- Hides twelve screw sinks in the end of a robot's wrist joint and keeps dirt out of them.
- Datum: the joint's axis on the flat aluminium face, with y toward the tool.
- Face: 88 mm radius; the casting rises from it at y = 92 mm.
- Sinks: 18 mm wide, centred on a 110 mm circle, so they reach 64 mm from the axis. In the y direction they end at 59 mm.
- A 90 mm wide motor lies across the face along y, centred on x = 0, only 5 mm above it. It is fixed to the same casting.
- No load; swings fast with the wrist, in dust and oil mist. It has no gasket, and is put on with sealant.
- 200 a year.

The motor leaves 5 mm, so the cover is a plain sheet and not a cap with a rim. It is laser cut from 1.9 mm steel, which leaves 3.1 mm under the motor.

An M4 socket head is 4 mm high and would stand 5.9 mm above the face, so no screw may lie under the motor. The four are placed on a 71 mm radius at 25° and 35° from the cross line. Their centres are then at least 58 mm from the middle, and the heads clear the motor's side by almost 10 mm. That radius also keeps the holes outside the sinks.

The disc is 160 mm across, inside the edge of the face. Toward the tool it ends in a straight edge at 70 mm, which still covers the last sinks by 11 mm.

The model, in CadQuery:

```python
"""Head cover."""

import math
import cadquery as cq

CLEARANCE = {3: 3.4, 4: 4.5, 5: 5.5, 6: 6.6, 8: 9, 10: 11, 12: 13.5, 16: 17.5}  # ISO 273, medium


def polar(radius, angle):
    return radius * math.cos(math.radians(angle)), radius * math.sin(math.radians(angle))


HEAD_COVER_D, HEAD_COVER_THICK = 160, 1.9
HEAD_COVER_BOLTS = [polar(71, angle) for angle in (25, -35, 155, 215)]

lid = (
    cq.Workplane("XY")
    .circle(HEAD_COVER_D / 2)
    .extrude(HEAD_COVER_THICK)
    .cut(cq.Workplane("XY").center(0, 90).rect(200, 40).extrude(HEAD_COVER_THICK))
    .cut(cq.Workplane("XY").pushPoints(HEAD_COVER_BOLTS).circle(CLEARANCE[4] / 2).extrude(HEAD_COVER_THICK))
)

result = lid
```
